- Protects the polished end of an LC ferrule in transit and comes off with two fingers. Nothing may touch the end face.
- Datum: the plug's front face; minus is outward.
- The ferrule is Ø1.249, with its tip at −1.8 and its edge tapered over the first 0.3.
- It stands in a round bore, Ø3.1, that is open to +3.25. A flange lies behind, at +3.2.
- The ferrule is sprung: it gives way above 4.8 N, by up to 1.0.
- A second plug with its own cap sits 6.25 away.
- 200,000 a year, thrown away or kept by the user, so it must cost very little.

A single LDPE moulding does the job; the material is soft enough not to mark zirconia and stretches over it. The grip is a short band bored 1.15, which is 0.1 under the ferrule. Only about 0.5 of its length bears on the full diameter. That keeps the push low, and it should stay below the spring's 4.8 N so that the ferrule doesn't retreat; this is to be tested. The band has no draft, so it holds evenly.

A shoulder, 3.5 across, stops on the plug's face. The hole's floor then lies 0.5 ahead of the tip, so the polished face touches nothing. A shank, 2.95 tapering to 2.85, enters the 3.1 bore by 2.4 and keeps the cap straight, 0.8 short of the flange.

The head is 4.4 across, which gives fingers an edge to pull on and leaves 1.85 to the next cap. The mould parts behind it.

The model, in OpenSCAD:

```openscad
// LC cap.

$fn = 96;
eps = 0.01;

LC_CAP = [[4.4, -3.5], [4.4, -2.6], [3.5, -2.4], [3.5, 0], [2.95, 0], [2.85, 2.4]];
LC_CAP_TOP = LC_CAP[len(LC_CAP) - 1];
LC_CAP_BORE = [[1.15, -2.3], [1.15, -1.0], [1.3, -0.8], [1.4, LC_CAP_TOP[1]]];  // grips by a short band, with less than the spring's force
LC_CAP_FILLET = 0.3;

// Rounds the outer bottom corner, the first point of a profile of [diameter, z].
function fillet_bottom(profile, r) = concat(
    [for (i = [0 : $fn / 4])
        let (a = i * 360 / $fn)
        [profile[0][0] - 2 * r * (1 - sin(a)), profile[0][1] + r * (1 - cos(a))]],
    [for (i = [1 : len(profile) - 1]) profile[i]]
);

// Revolves a profile of [diameter, z], closed to the axis at both ends.
module spin(profile) {
    rotate_extrude()
        polygon(concat(
            [[0, profile[0][1]]],
            [for (p = profile) [p[0] / 2, p[1]]],
            [[0, profile[len(profile) - 1][1]]]
        ));
}

difference() {
    spin(fillet_bottom(LC_CAP, LC_CAP_FILLET));
    spin(concat(LC_CAP_BORE, [LC_CAP_BORE[len(LC_CAP_BORE) - 1] + [0, eps]]));
}
```
